When a robot vacuum backs into its tower, the tower sucks out its dust at 17 kPa. This seal closes the joint between the two.

- y is measured from the centre line, z from the floor.
- Tower side: a flat duct mouth, open over y ±33.5 and z 17 to 31.2, with an edge 1.8 mm wide all round. The seal stays on this side.
- Robot side: a flat face over y ±38 and z 11.8 to 33.7. Above that, the robot's round back stands up to 0.4 mm proud. Its opening spans y ±32.2 and z 16.7 to 31.4.
- Docked, the faces are 2.2 mm apart. The robot may sit 1.9 mm to either side.
- Room round the duct mouth: y ±37.3, z 13 to 35.
- The wheels push with only about 9 N, of which the tower's two charging pins take 2 N.
- Several dockings a day, in dust. 50,000 a year.

With 7 N to close it, the joint needs something very soft. Closed-cell foam is soft and airtight, and a flat frame of it is cut from sheet in one stroke.

The sheet is 3 mm thick in a gap of 2.2 mm, so it is squeezed by about a quarter. Between the duct's edge and the robot's face lie about 270 mm² of foam. Soft closed-cell sponge takes 14 to 35 kPa at such a squeeze, which makes 4 to 9 N, so the sheet must be a grade that takes at most 25 kPa. Once the fan runs, the vacuum helps: 17 kPa on an opening of 67 x 13.6 mm draws the robot in with 15 N.

The frame is 3 mm wide, as wide as it is thick, since limbs as narrow as the duct's 1.8 mm edge would tip over. It spans y ±36.5 on the outside. With the robot 1.9 mm off, at least 2.4 mm of each side limb still meets its flat face, but only 1.2 mm of that, from y 34.1 to 35.3, has the duct's edge behind it and is squeezed. That is narrow, but the foam is airtight, and a slight leak here costs little suction.

The top limb runs from z 30.6 to 33.6, centred on the duct's upper edge, and ends 0.1 mm below the robot's round back. It hangs 0.6 mm into the duct's opening, but its upper 2.2 mm meet the robot above the robot's own opening.

CAD program (build123d, mm):

```python
"""Inlet seal, drawn lying flat: x is the brief's y, y is its height z over the floor, and z is the foam's thickness."""

import math
from build123d import *

DRAFT = 0.6
THIN = 1.8
GASKET = 3.0  # closed-cell foam, squeezed by about a quarter
TANK_TOP = 35.5
CHANNEL_HALF = 35.3
CHANNEL_Z = (17.0, 33.0)


def outline(*corners):
    """A face through corners (x, y) or (x, y, radius)."""
    points = [Vector(c[0], c[1]) for c in corners]
    ends = []
    for k, (corner, point) in enumerate(zip(corners, points)):
        back, on = (points[k - 1] - point).normalized(), (points[(k + 1) % len(points)] - point).normalized()
        r, half = corner[2] if len(corner) > 2 else 0, math.radians(back.get_angle(on)) / 2
        ends.append((point + back * r / math.tan(half), point + (back + on).normalized() * (r / math.sin(half) - r),
                     point + on * r / math.tan(half)) if r else (point,))
    edges = []
    for k, end in enumerate(ends):
        edges += [Edge.make_three_point_arc(*end)] if len(end) == 3 else []
        edges.append(Edge.make_line(end[-1], ends[(k + 1) % len(ends)][0]))
    return upward(Face(Wire(edges)))


def upward(face):
    return face if face.normal_at().Z > 0 else -face


def rect(x0, x1, y0, y1, r=0):
    return outline((x0, y0, r), (x1, y0, r), (x1, y1, r), (x0, y1, r))


def prism(face, z0, z1, draft=DRAFT, on=Plane.XY):
    """The outline at height z0, carried to z1; with draft it narrows on the way."""
    solid = extrude(upward(face.faces()[0]).moved(Pos(0, 0, z0)), amount=z1 - z0, dir=(0, 0, 1), clean=False, mode=Mode.PRIVATE).solid()
    if draft:
        walls = [f for f in solid.faces() if abs(f.normal_at().Z) < 0.5]
        solid = solid.draft(walls, Plane((0, 0, z0), z_dir=(0, 0, z1 - z0)), draft)
    return solid.moved(on.location)


def slab(face, z0, z1, on=Plane.XY):
    return prism(face, z0, z1, 0, on)


def flat_list(shapes):
    return [solid for shape in shapes for solid in (flat_list(shape) if isinstance(shape, (list, tuple)) else shape.solids())]


def join(*shapes):
    """Adds features to the part that is being built."""
    add(flat_list(shapes))


TANK_DECK = TANK_TOP - THIN


def gasket(face, thickness=GASKET):
    with BuildPart() as foam:
        join(slab(face, 0, thickness))
    return foam.part


# foam on the duct's mouth; the docked robot presses on it with the face round its own opening
mouth = lambda grow, r: rect(
    THIN - CHANNEL_HALF - grow, CHANNEL_HALF - THIN + grow, CHANNEL_Z[0] - grow, TANK_DECK - GASKET - 0.1 + grow, r)

result = gasket(mouth(GASKET, 3) - mouth(0, 1))
```
